- This post holds a swivelling leaf clip on a chip holder and keeps a coil spring compressed beneath it.
- Datum: the post's lower end, which stands on an M3 washer (3.2 mm bore, 7 mm across).
- An M3 screw comes up from below, enters 4.7 mm and is tightened to 0.25 N m.
- Spring round the post: 5.4 mm inside, 7.2 mm outside, to be held at 10 mm, where it pushes up with 27 N.
- On the spring lies the clip: 0.4 mm thick, with a 5.3 mm eye and a root 8.5 mm wide. It turns by hand.
- The clip's foot is 45 mm from the axis. The clip must stay flat up to 2.5 N there and give way before 3 N.
- A 50 N sideways knock can land at the very top. There is 24 mm of height.
- Damp, washed with detergent. 600 a year.

Head and shank are one piece, so the shank's length alone sets the spring: 10 mm plus 0.4 mm of clip makes 10.4 mm. At 5 mm across, the shank clears the spring by 0.2 mm a side and leaves a 1 mm wall round the M3 thread. A 50 N knock at the top, 16.4 mm up, bends that section to about 77 MPa.

The head's diameter decides when the clip gives way. It is 8.5 mm across with a 0.2 mm chamfer below, so the clip rocks on a rim at 4.05 mm radius, at 27 x 4.05 / 41 = 2.7 N.

The thread is blind, 7.5 mm deep with the drill going to 8.5 mm, so the screw cannot bottom. The 6 mm head is knurled for grip and has a shallow dimple on top.

It is turned from free-cutting brass and nickel-plated against the damp. Shank and head face are cut in one chucking, so the clip sits square.

The model, in OpenSCAD:

```openscad
// Fixed post. Knurled head and shank in one, tapped M3 from below; the origin is under the shank.

$fn = 96;
eps = 0.01;

SHORT_T = 0.4;
HEAD_D = 8.5;  // the knurl is drawn plain
HEAD_H = 6;
HEAD_CHAMFER = 0.5;
DIMPLE_D = 3;
DIMPLE_ANGLE = 120;
SPRING_L = 10;
SHANK_D = 5;
SHANK_L = SPRING_L + SHORT_T;
POST_THREAD_L = 7.5;
POST_DRILL_L = 8.5;
SCREW_D = 3;
SCREW_PITCH = 0.5;
EDGE = 0.2;  // broken edges
SEAT_EDGE = 0.1;
DRILL_ANGLE = 140;  // the tap drill's point

// A tapped hole up from z = 0: countersunk mouth, thread, and the tap drill's end.
module blind_thread(d, pitch, thread_l, drill_l) {
    core_r = (d - pitch) / 2;
    point = core_r / tan(DRILL_ANGLE / 2);
    rotate_extrude()
        polygon([
            [0, -eps],
            [d / 2 + EDGE + eps, -eps],
            [d / 2, EDGE],
            [d / 2, thread_l],
            [core_r, thread_l],
            [core_r, drill_l],
            [0, drill_l + point]
        ]);
}

// A drill's dimple down from z = 0.
module dimple(d, angle) {
    slope = tan(angle / 2);
    depth = d / 2 / slope;
    translate([0, 0, -depth])
        cylinder(h = depth + eps, r1 = 0, r2 = d / 2 + eps * slope);
}

// Head and shank, with their chamfers.
module blank() {
    top = SHANK_L + HEAD_H;
    rotate_extrude()
        polygon([
            [0, 0],
            [SHANK_D / 2 - SEAT_EDGE, 0],
            [SHANK_D / 2, SEAT_EDGE],
            [SHANK_D / 2, SHANK_L],
            [HEAD_D / 2 - EDGE, SHANK_L],
            [HEAD_D / 2, SHANK_L + EDGE],
            [HEAD_D / 2, top - HEAD_CHAMFER],
            [HEAD_D / 2 - HEAD_CHAMFER, top],
            [0, top]
        ]);
}

module post() {
    difference() {
        blank();
        blind_thread(SCREW_D, SCREW_PITCH, POST_THREAD_L, POST_DRILL_L);
        translate([0, 0, SHANK_L + HEAD_H])
            dimple(DIMPLE_D, DIMPLE_ANGLE);
    }
}

post();
```
